A parasol needs a cover over the centre of its canopy. It keeps rain off a folded paper seal and is the first thing seen from above.

Zero is the top face of the hub, a ring 30 mm across, on which the cover rests. The shaft, 17.9 mm, passes through that face and ends 23.5 mm above it. Around the hub stands the paper fold, up to 2 mm below zero and out to 28 mm radius. It moves when the parasol is folded and must not be squeezed. Outside it the paper lies flat, 13 mm below zero at 32 mm radius, and ends at 36 mm; a little of it should stay visible. A finial with a 22 mm foot is glued on top, round the shaft's end. No load but handling. 5,000 a year, used in sun and light rain.

Seen from above and rained on, this is a turned piece: beech, bored 18 mm for the shaft and varnished except where it is glued.

The underside is hollowed 12 mm deep, 59 mm wide at the mouth and 56 mm at the roof. The fold stands free in it, while the roof sits on the hub. The rim comes down to within 1 mm of the paper, so it covers the fold without pressing on it.

Outside, it tapers from 65 mm at the rim to 61 mm at the top, which leaves a wall of about 3 mm and lets 3.5 mm of paper show all round. The top is flat under the finial's foot, 4.5 mm above zero, and falls from there to 3.5 mm at the outer edge, which is rounded by 1 mm. Over the hollow, at least 3.5 mm of wood remain.

The fall lets rain run off outward. A top dished 2.5 mm behind a raised rim would have no outlet: held upright in rain, it would keep up to 2.5 mm of water standing round the finial's glue joint.

CAD program (CadQuery, mm):

```python
"""Cap. Here z = 0 is its rim; the hub's top face, the brief's zero, is at z = 12."""

import cadquery as cq

EDGE = 1
BORE = 18
CAP_D, CAP_TOP_D, CAP_H, CAP_FALL = 65, 61, 16.5, 1  # the top falls outward, to shed rain
FOOT_D = 22  # the finial's, on the flat of the top
CAP_MOUTH_D, CAP_RECESS_D, CAP_RECESS = 59, 56, 12  # room for the crown paper's fold

edge_z = CAP_H - CAP_FALL
cap = (
    cq.Workplane("XZ")
    .polyline([
        (BORE / 2, CAP_RECESS), (CAP_RECESS_D / 2, CAP_RECESS), (CAP_MOUTH_D / 2, 0), (CAP_D / 2, 0),
        (CAP_TOP_D / 2, edge_z), (FOOT_D / 2, CAP_H), (BORE / 2, CAP_H),
    ])
    .close()
    .revolve(360, (0, 0, 0), (0, 1, 0))
    .edges(cq.NearestToPointSelector((0, 0, edge_z))).fillet(EDGE)  # the outer edge, by its circle's centre
)

result = cap
```
